To tighten a vehicle's track, a wheel's axle is moved along slots in two side plates, and one of these pieces sits on the outside of each plate to carry the axle's end. With the axle's centre as datum, the slot is 8.2 mm wide and 38 mm long in a 2 mm plate, from about 19.5 mm inboard to 18.5 mm outboard, for 10 mm of travel inward and 14 mm outward. The 8 mm axle ends flush with the plate's inner face and is tapped M4. A fixed peg, 8 mm across and 10 mm high, stands on the plate about 29 mm inboard and 7 mm to one side; an M4 jack screw must push against it. Each piece takes up to 285 N inward, in mud. Eight are made a year.

The jack screw needs a long thread beside the axle, so I mill a block from 6061 and anodise it. It is 17 mm long, 20 mm wide and 10 mm thick.

The M4 thread runs the whole 17 mm, 7 mm from the axle's centre and in line with the peg. That leaves 2.75 mm between it and the 4.5 mm hole for the axle's screw.

A tongue 8 mm wide and 13 mm long runs in the slot with 0.2 mm of play and keeps the block from turning, since the jack pushes off centre. The tongue is 2.15 mm high against a 2 mm plate, so it seats on the axle's end and holds the block 0.15 mm off the plate. The axle's screw can then stay tight while the track is adjusted.

Turned over, the same block fits the opposite plate, with its jack screw on the other side of the axle.

The part in CadQuery (millimetres):

```python
"""Tension holder. The axle's centre is the origin, and the peg lies toward -x. The block's underside is z = 0, 0.15 mm off the plate; its tongue runs in the slot and seats on the axle's end."""

import cadquery as cq

CLEAR = {2.5: 2.9, 3: 3.4, 4: 4.5}  # clearance holes, ISO 273 medium
CHEEK_T = 2
HOLDER_BACK, HOLDER_FRONT, HOLDER_T, HOLDER_EDGE = 10, 7, 10, 6.5
TONGUE_AT = 2.5
TONGUE_L = 13
TONGUE_W = 8
TONGUE_H = CHEEK_T + 0.15
JACK_UP = 7
JACK_OUT = 6.5

holder = (
    cq.Workplane("XY")
    .center((HOLDER_FRONT - HOLDER_BACK) / 2, JACK_UP / 2)
    .rect(HOLDER_FRONT + HOLDER_BACK, JACK_UP + 2 * HOLDER_EDGE)
    .extrude(HOLDER_T)
    .edges("|Z")
    .fillet(2)
)
tongue = (
    cq.Workplane("XY")
    .center(-TONGUE_AT, 0)
    .slot2D(TONGUE_L, TONGUE_W)
    .extrude(-TONGUE_H)
)
holder = (
    holder.union(tongue)
    .faces("<Z")
    .workplane(origin=(0, 0, 0))
    .hole(CLEAR[4])
    .faces(">X")
    .workplane(origin=(0, JACK_UP, JACK_OUT))
    .hole(4)  # M4 for the jack screw
)

result = holder
```
